- Datum: the finger's root axis; x toward the knuckle, +y toward the other finger, z 0 at the base plate's top.
- This part closes the underside of a gripper's left link and carries the lower half of its knuckle.
- Link: outer wall on the −y side, inner face an arc through (−10, −12.4), (45, −12.7) and (81.4, −4.5), lower edge at z −29. Two 4.8 mm pillars end at z −26.5, at (29.5, −3.5) and (60, 0.6), with M2 threads.
- Knuckle at x 80: a screw with a 3 mm shank down to z −25, then M2.5. Round it the tip carrier turns above z −23. Load here 125 N.
- Tip: reaches down to z −29, its flat rear face 10 mm from the knuckle's axis. Seen from that axis it lies 48° toward +y with the jaws open and 2° with them shut; the floor's nose must clear it throughout.
- Guide link on the +y side: its root post ends at z −16.75; from x 54 its fork, with its bushes, reaches down to z −23.05.
- A 1.5 mm lead leaves toward the root at (6, 0, −21.3), through a grommet for a 5.6 hole in a 1.6 wall.
- 200 a year.

The knuckle's two bores sit in different pieces, so the floor must find its place before the pivot screw goes in. Two seats, 4.85 mm across and 0.8 mm deep, drop over the link's pillars and do that. Countersunk screws from below then hold it.

I mill it from 7075 because the knuckle's M2.5 thread is only 4 mm long. The lug there stands 6 mm high: 2 mm of plain bore for the shank, then the thread.

The plate is 3.3 mm thick, pocketed to 1.5 mm around the seats, and fits inside the link's outer wall with a 0.1 mm seam. On the open side a curved wall, 1.6 mm thick, shields the lead. It rises to z −17.3, so the guide's post passes 0.55 mm above it, and it stops at x 49, before the fork. Across the root end the same wall carries the grommet.

The model, in build123d:

```python
"""Left link floor."""

import functools
import math
from typing import NamedTuple
from build123d import *

def polar(r, degrees, centre=(0, 0)):
    return (centre[0] + r * math.cos(math.radians(degrees)), centre[1] + r * math.sin(math.radians(degrees)))


class Holes(NamedTuple):
    """Like holes: the middles of their mouths, the way they go in, and how they are finished."""
    name: str
    mouths: list
    along: tuple
    d: float
    depth: float
    kind: str = "drill"  # drill, flat (flat floor), ream, tap or bore
    blind: bool = False
    sink: float = 0  # 90 degree countersink or lead-in, across


UP = (0, 0, 1)
DOWN = (0, 0, -1)
RIGHT = (1, 0, 0)
PITCH = {2: 0.4, 2.5: 0.45, 3: 0.5}
DRILL_POINT = 140
REAMING_STOCK = 0.2
WALL = 1.6
SEAM = 0.1
LINK_LENGTH = 80
LINK_TOP = -5.7
LINK_HEIGHT = 23.3
FLOOR_PLATE = 3.3
LUG = 6
LINK_BOTTOM = LINK_TOP - LINK_HEIGHT
CRADLE_TOP, CRADLE_END = -17.3, 49  # the floor's inner wall swings under the end of the guide post
PIN = 3
FLOOR_SCREWS, PILLAR_D, PILLAR_SEAT = [(29.5, 3.5), (60, -0.6)], 4.8, 0.8  # the pillars pilot in the floor
GROMMET_HOLE = 5.6
GROMMET_WALL = WALL
LEAD_Z = -21.3


def level(z):
    return Plane.XY.offset(z)


def eased(face, *corners):
    """The face with its corners nearest to each (x, y, radius) rounded."""
    for x, y, radius in corners:
        face = face.fillet_2d(radius, [face.vertices().sort_by_distance((x, y, 0))[0]])
    return face


def outline(*corners):
    """A polygon through (x, y), or (x, y, radius) where the corner is rounded."""
    face = Face(Wire.make_polygon([c[:2] for c in corners]))
    return eased(face if face.normal_at().Z > 0 else -face, *(c for c in corners if len(c) > 2))


def window(x0, y0, x1, y1, radius):
    return outline((x0, y0, radius), (x1, y0, radius), (x1, y1, radius), (x0, y1, radius))


def turned(*profile):
    """The half section of a round piece, (radius, z), ready to revolve about z."""
    return Plane.XZ * outline(*profile)


def core_of(holes):
    """Diameter and depth of the drilled hole that a tap or reamer follows."""
    if holes.kind == "tap":
        return holes.d - PITCH[holes.d], holes.depth + 2 * PITCH[holes.d]
    if holes.kind == "ream":
        return round(holes.d - REAMING_STOCK, 1), holes.depth + 0.7
    return holes.d, holes.depth


def drill(*groups):
    """Cuts groups of holes out of the part that is being built."""
    for holes in groups:
        r, lead = holes.d / 2, max(holes.sink - holes.d, 0) / 2
        section = [(0, 0), (r + lead, 0), *([(r, lead)] if lead else []), (r, holes.depth), (0, holes.depth)]
        if holes.blind:
            core, depth = core_of(holes)
            pilot = [(core / 2, holes.depth), (core / 2, depth)] if core < holes.d else []
            section[-1:] = [*pilot, (0, depth + core / 2 / math.tan(math.radians(DRILL_POINT / 2)))]
        cutter = Solid.revolve(turned(*section), 360, Axis.Z)
        add([Plane(mouth, z_dir=holes.along) * cutter for mouth in holes.mouths], mode=Mode.SUBTRACT)


def at_z(points, z):
    return [(x, y, z) for x, y in points]


NOSE = [(87, 5.2, 6), (85, -3.8, 7), (72.5, -18.6, 2)]
OUTER_EDGE = [(6, 15.2), (45, 14.3), NOSE[0][:2]]
EYE_ROOM, WALL_END = 4.7, 36
KNUCKLE_SHOULDER = LINK_BOTTOM + LUG - 2
LEAD_OUTLET = (OUTER_EDGE[0][0], 0, LEAD_Z)


def link_plan(*inner_edge):
    """The outer edge and the nose that top plate and floor share, closed by an inner edge."""
    edges = [Edge.make_three_point_arc(*OUTER_EDGE), *Wire.make_polygon([c[:2] for c in NOSE], close=False).edges(), *inner_edge]
    face = Face(Wire(edges))
    return eased(face if face.normal_at().Z > 0 else -face, *NOSE)


def channel(play=0.0):
    """All that lies inside the link's outer wall."""
    at = lambda r, a: polar(r - play, a, (LINK_LENGTH, 0))
    with BuildSketch() as room:
        with BuildLine():
            ThreePointArc((-10, 12.4 - play), (45, 12.7 - play), at(EYE_ROOM, 73))
            ThreePointArc(at(EYE_ROOM, 73), at(EYE_ROOM, 55), at(EYE_ROOM, WALL_END - 12 * play))
            Polyline(at(EYE_ROOM, WALL_END - 12 * play), at(14, WALL_END - 6 * play), (95, -30), (-10, -30), (-10, 12.4 - play))
        make_face()
    return eased(room.face(), (*at(EYE_ROOM, WALL_END), 1 + play))


def trimmed(face, *cuts):
    with BuildSketch() as rest:
        add(face)
        add(cuts, mode=Mode.SUBTRACT)
    return rest.faces().sort_by(SortBy.AREA)[-1]


FLOOR_HOLES = [
    Holes("knuckle", [(LINK_LENGTH, 0, LINK_BOTTOM + LUG)], DOWN, PIN, LINK_BOTTOM + LUG - KNUCKLE_SHOULDER, "flat", sink=PIN + 0.6),
    Holes("knuckle thread", [(LINK_LENGTH, 0, KNUCKLE_SHOULDER)], DOWN, 2.5, KNUCKLE_SHOULDER - LINK_BOTTOM, "tap"),
    Holes("pillar seats", at_z(FLOOR_SCREWS, LINK_BOTTOM + FLOOR_PLATE), DOWN, PILLAR_D + 0.05, PILLAR_SEAT, "flat", sink=PILLAR_D + 0.6),
    Holes("grommet", [LEAD_OUTLET], RIGHT, GROMMET_HOLE, GROMMET_WALL),
    Holes("screws", at_z(FLOOR_SCREWS, LINK_BOTTOM), UP, 2.4, FLOOR_PLATE, sink=4.6),
]


@functools.cache
def make_right_floor():
    """The link's lower plate, with the curved inner wall."""
    top, rear = LINK_BOTTOM + FLOOR_PLATE, OUTER_EDGE[0][0]
    inner = [NOSE[2][:2], (30, -13.3), (3.4, -13.4)]
    plan = link_plan(Edge.make_three_point_arc(*inner), *Wire.make_polygon([inner[-1], (rear, -11), OUTER_EDGE[0]], close=False).edges())
    with BuildSketch() as room:
        with BuildLine():
            ThreePointArc(*((x, y + WALL) for x, y in inner[:2]), (rear + WALL, inner[2][1] + WALL + 0.1))
            Polyline((rear + WALL, inner[2][1] + WALL + 0.1), (rear + WALL, 5), (0, 5), (0, 20), (96, 20), (96, -25), (inner[0][0], inner[0][1] + WALL))
        make_face()
    with BuildPart() as floor:
        extrude(level(LINK_BOTTOM) * eased(plan, (*inner[-1], 0.6)), CRADLE_TOP - LINK_BOTTOM)
        extrude(level(LINK_BOTTOM) * channel(SEAM), LINK_HEIGHT, dir=UP, mode=Mode.INTERSECT)
        extrude(level(top) * eased(trimmed(room.face(), window(LINK_LENGTH - 5.5, -5.5, 97, 26, 5.4)), (rear + WALL, -12, 3.2)), LINK_HEIGHT, dir=UP, mode=Mode.SUBTRACT)
        extrude(level(LINK_BOTTOM + LUG) * window(LINK_LENGTH - 7, -7, 96, 20, 1), LINK_HEIGHT, mode=Mode.SUBTRACT)
        extrude(Plane.XZ.offset(8) * outline((CRADLE_END, top), (80, top), (80, -10), (20, -10), (20, CRADLE_TOP), (CRADLE_END - 3.5, CRADLE_TOP, 9)), 15, mode=Mode.SUBTRACT)
        with BuildSketch(level(top)):  # pocket that saves weight
            add(outline((10, -10, 3.2), (40, -10.5, 60), (70, -14.5, 3.2), (72, -11, 3.2), (72, 4.8, 3.2), (45, 10.5, 60), (10, 11.3, 3.2)))
            with Locations(*FLOOR_SCREWS):
                Circle(PILLAR_D / 2 + 1.2, mode=Mode.SUBTRACT)
        extrude(amount=1.5 - FLOOR_PLATE, mode=Mode.SUBTRACT)
        drill(*FLOOR_HOLES)
    return floor.part


with BuildPart() as floor:
    add(mirror(make_right_floor(), Plane.XZ, mode=Mode.PRIVATE))

result = floor.part
```
